Three posts hold a motor flange at its distance from a vacuum pump's drive plate and centre the motor on the rotor, so that the coupling between them runs true. Design the post; all three are alike, and at 3,000 pumps a year we need 9,000.

Start from the plate's face. It is 16.8 mm across, with a round seat 10 mm in diameter and 2.7 mm deep. The flange's face is 65 mm away, with a seat 17 mm in diameter and 2.7 mm deep. Both castings are grey iron.

An M6 screw runs through flange, post and plate into the cylinder. Its 10 mm head is sunk into the flange from the far side, which leaves only 3.1 mm of iron between head and seat. Count on 9 kN of tension when it is tight. A cooling tube passes 10 mm from the screw's centre line.

The screw's 9 kN goes through the post, and the motor's position depends on its ends, so those two things shape it.

At the flange the full 17 mm end goes to the bottom of its seat. It lies directly behind the 3.1 mm of iron under the screw's head, which is then squeezed rather than bent.

At the plate a 10 mm pilot centres the post. It is 2.5 mm long in a 2.7 mm seat, so the shoulder bears and not the pilot's tip. Shoulder to far end is 67.7 mm. The shoulder has about 144 mm² of contact: 9,000 / 144 = 63 MPa on the iron. A 12 mm post would have 35 mm² and press with 260 MPa. At 17 mm the post still clears the cooling tube by 1.5 mm.

Both fits have 0.03 mm of play, and small chamfers lead them in. The hole is 6.6 mm, so the seats locate the post and not the screw. Round, bored and stepped, it is a turned part, and free-cutting 11SMnPb30 suits 9,000 a year.

The model, in build123d:

```python
"""Post. z = 0 is the flange's face, and z runs toward the plate, whose face is at z = 65."""

from build123d import *

CLEAR_M6 = 6.6
LENGTH = 70
HALF = LENGTH / 2
LUG_T = 15
MOTOR_X = -127
RING_T = 12
POST_D, PILOT_D, PILOT_L, PILOT_SEAT = 17, 10, 2.5, 2.7
POST_L = -HALF - LUG_T - MOTOR_X - RING_T


def turned(*profile):
    """A profile of (radius, z), revolved."""
    with BuildPart() as body:
        with BuildSketch(Plane.XZ):
            Polygon(*profile, align=None)
        revolve(axis=Axis.Z)
    return body.part


def post_profile():
    """From the pilot in the drive plate to the full end in the motor flange, which backs the iron under the tie screw's head. Both centre the motor on the rotor."""
    pilot, body = [d / 2 - 0.015 for d in (PILOT_D, POST_D)]
    top = POST_L + PILOT_L
    return [(pilot - 0.4, top), (pilot, top - 0.4), (pilot, POST_L), (body, POST_L), (body, 0.4 - PILOT_SEAT), (body - 0.4, -PILOT_SEAT)]


result = turned((CLEAR_M6 / 2, -PILOT_SEAT), *reversed(post_profile()), (CLEAR_M6 / 2, POST_L + PILOT_L))
```
